A small quadcopter shows its heading with a coloured LED inside each arm. This part lets the light out through the arm's top and closes the hole.

Heights are from the arm's outer top face, in mm:
- The hole is 4.0 in diameter, through a wall 1.05 thick.
- The LED's circuit board lies below, its upper face at −2.3. It goes in after this part, from the same side.
- Keep a space 2.5 across and 1.0 high clear above the board, in line with the hole, for the LED.
- The arm's inner walls are 4.7 apart.
- Nothing may stand above the top face.
- The part must not fall out or rattle. It carries no load.
- 120,000 a year.

The light must pass and the hole must stay shut, so this is a clear SAN moulding in the shape of a top hat.

The flange is 4.5 mm across, too wide for the 4.0 mm hole and still free of the walls 4.7 mm apart. It is 1.25 mm high, exactly the space between the wall's underside at −1.05 and the board at −2.3. The board therefore traps the lens, with no glue or clip.

The 3.8 mm body has 0.1 mm of play all round and ends 0.1 mm below the arm's surface, where it is not knocked.

A pocket from below, 3.2 mm wide narrowing to 2.8 and 1.1 mm deep, clears the LED and leaves 1.1 mm of plastic over it. Its 11° taper also frees it from the core. The gate sits on the flange, where its mark is hidden.

The model, in build123d:

```python
"""Lamp lens. z = 0 is the flange's underside, on the board, 2.3 below the arm's outer top face; +z points up."""

import math
from build123d import *

DRAFT = 1
ARM_WALL = 1.05
LENS_D = 3.8
LENS_FLANGE = 4.5
LENS_POCKET = 3.2
LENS_H = 2.2
LAMP_BOARD_TOP = -2.3


def pin(d, z0, z1, at=(0, 0), draft=DRAFT):
    """A boss or a core pin of diameter d at z0, narrowing toward z1."""
    height, foot = abs(z1 - z0), Plane((*at, z0), x_dir=(1, 0, 0), z_dir=(0, 0, z1 - z0))
    if not draft:
        return Solid.make_cylinder(d / 2, height, foot)
    return Solid.make_cone(d / 2, d / 2 - height * math.tan(math.radians(draft)), height, foot)


flange = -ARM_WALL - LAMP_BOARD_TOP
with BuildPart() as lens:
    add(pin(LENS_FLANGE, 0, flange))
    add(pin(LENS_D, flange, LENS_H))
    add(pin(LENS_POCKET, 0, LENS_H - 1.1, draft=11), mode=Mode.SUBTRACT)

result = lens.part
```
